- Holds the bracket ends of a double-width PCIe card, or two slot covers, on a sliding card tray. Cooling air enters here.
- Datum: the face where the bracket flanges bear (x = 0, the slots lie at negative x), the front face of the brackets (y = 0), the tray's deck (z = 0).
- Two slots, at z = 10.5 and 30.8. Brackets are 120 × 18.42 mm; their M3 screws enter along x at y = −5.08, 9.5 above each slot's middle.
- The bracket tongues reach x = −119.2. From x = −109 onward another sheet stands 1.5 mm behind the bracket plane.
- The tray's front has a return 8.3 mm ahead of that plane.
- Height available: 44.4 mm.
- The deck's underside must stay flush, since it slides.
- Load: half of a 1.5 kg card, plus hand-tightened screws.
- 2,000 a year.

A tongue needs something behind it, and here the neighbouring sheet already stands there: the 0.8 mm bracket is trapped in the 1.5 mm gap. So this cage needs no bridges, only a wall, flanges and threads.

I make it from 1 mm galvanised steel on the turret punch and brake. Two windows 13.6 mm high leave a web of 6.7 mm between the slots. They run out through the left bend but close 3 mm before the bearing face, so the flange that takes the screws keeps its root. A row of 28 square holes in the web and 27 notches across the top bend let in more air.

The M3 threads are extruded collars, 2.1 mm long, about four pitches in thin sheet. The side flanges reach 8.1 mm forward, just short of the tray's return. The foot turns forward onto the deck and takes three rivets, flush underneath. A 9 mm flange along the top stiffens the wall.

CAD program (CadQuery, mm):

```python
"""Right card cage. The brief's datum lies at x = 113.3, y = 12.5, z = 44.4 here; the axes point the same way."""

import cadquery as cq

T, R = 1, 1  # chassis sheet, inside radius
BEND = T + R
RIVET_HOLE = 2.6
M3 = 3
COLLAR_H = 1.1
SLOT_PITCH = 20.32
COVER_SCREW_Y = 5.08
FULL_SCREW_Z = 9.5
WINDOW_H = 13.6
TRAY_Z = 43.4
TOP_Z = 88.6
DECK = TRAY_Z + T
RIGHT_X, RIGHT_Y, RIGHT_Z = 113.3, 11.5, (54.9, 54.9 + SLOT_PITCH)

RIGHT_RIVETS = [(x, 6.3) for x in (10, 56, 102)]
COVER_SEATS = [(RIGHT_Y + T - COVER_SCREW_Y, z + FULL_SCREW_Z) for z in RIGHT_Z]

y, left, half = RIGHT_Y, -0.8, WINDOW_H / 2
width = RIGHT_X - left - 6.4

# bottom flange
cage = (
    cq.Workplane("YZ", origin=(left + 3.2, 0, 0))
    .moveTo(2.5, DECK)
    .lineTo(y - R, DECK)
    .tangentArcPoint((BEND, BEND))
    .lineTo(y + T, 60)
    .lineTo(y, 60)
    .lineTo(y, DECK + BEND)
    .tangentArcPoint((-R, -R))
    .lineTo(2.5, DECK + T)
    .close()
    .extrude(width)
)

# top flange
top = (
    cq.Workplane("YZ", origin=(left + 3.2, 0, 0))
    .moveTo(y, 59)
    .lineTo(y, TOP_Z - BEND)
    .tangentArcPoint((BEND, BEND))
    .lineTo(y + 9, TOP_Z)
    .lineTo(y + 9, TOP_Z - T)
    .lineTo(y + BEND, TOP_Z - T)
    .tangentArcPoint((-R, -R))
    .lineTo(y + T, 59)
    .close()
    .extrude(width)
)

# web and side walls
web = (
    cq.Workplane("XY", origin=(0, 0, DECK + BEND))
    .moveTo(left, 4.4)
    .lineTo(left, y - R)
    .tangentArcPoint((BEND, BEND))
    .lineTo(RIGHT_X - BEND, y + T)
    .tangentArcPoint((BEND, -BEND))
    .lineTo(RIGHT_X, 4.4)
    .lineTo(RIGHT_X - T, 4.4)
    .lineTo(RIGHT_X - T, y - R)
    .tangentArcPoint((-R, R))
    .lineTo(left + BEND, y)
    .tangentArcPoint((-R, -R))
    .lineTo(left + T, 4.4)
    .close()
    .extrude(TOP_Z - DECK - 2 * BEND)
)
cage = cage.union(web).union(top)

for x in (left, RIGHT_X - T):
    tab = cq.Workplane("XY", origin=(x, 4.4, 80)).box(T, y - R - 4.4, TOP_Z - 0.3 - 80, centered=False)
    cage = cage.union(tab)

# windows and vents, cut towards the rear
front = cq.Workplane("XZ", origin=(0, y - R, 0))
depth = R + BEND + 0.5
for z in RIGHT_Z:
    window = (
        front.polyline(
            [
                (left, z - half),
                (108.5, z - half),
                (110.2, z - 5.1),
                (110.2, z + 5.1),
                (108.5, z + half),
                (left, z + half),
            ]
        )  # closed before the right bend
        .close()
        .extrude(-depth)
    )
    cage = cage.cut(window)

vents = front.pushPoints([(5.9 + i * 3.77, sum(RIGHT_Z) / 2) for i in range(28)]).rect(2.3, 2.3).extrude(-depth)
top_vents = front.pushPoints([(5.9 + i * 3.77, TOP_Z) for i in range(27)]).rect(2.3, 8).extrude(-depth)
cage = cage.cut(vents).cut(top_vents)

# Extruded and tapped M3. In 1 mm sheet the thread is four pitches long.
collars = (
    cq.Workplane("YZ", origin=(RIGHT_X - T, 0, 0))
    .pushPoints(COVER_SEATS)
    .circle((M3 + T) / 2)
    .extrude(-COLLAR_H)
)
threads = (
    cq.Workplane("YZ", origin=(RIGHT_X - T, 0, 0))
    .pushPoints(COVER_SEATS)
    .circle(M3 / 2)
    .extrude(T + 0.5, both=True)
)
cage = cage.union(collars).cut(threads)

rivets = (
    cq.Workplane("XY", origin=(0, 0, TRAY_Z))
    .pushPoints(RIGHT_RIVETS)
    .circle(RIVET_HOLE / 2)
    .extrude(3.2)
)
result = cage.cut(rivets)
```
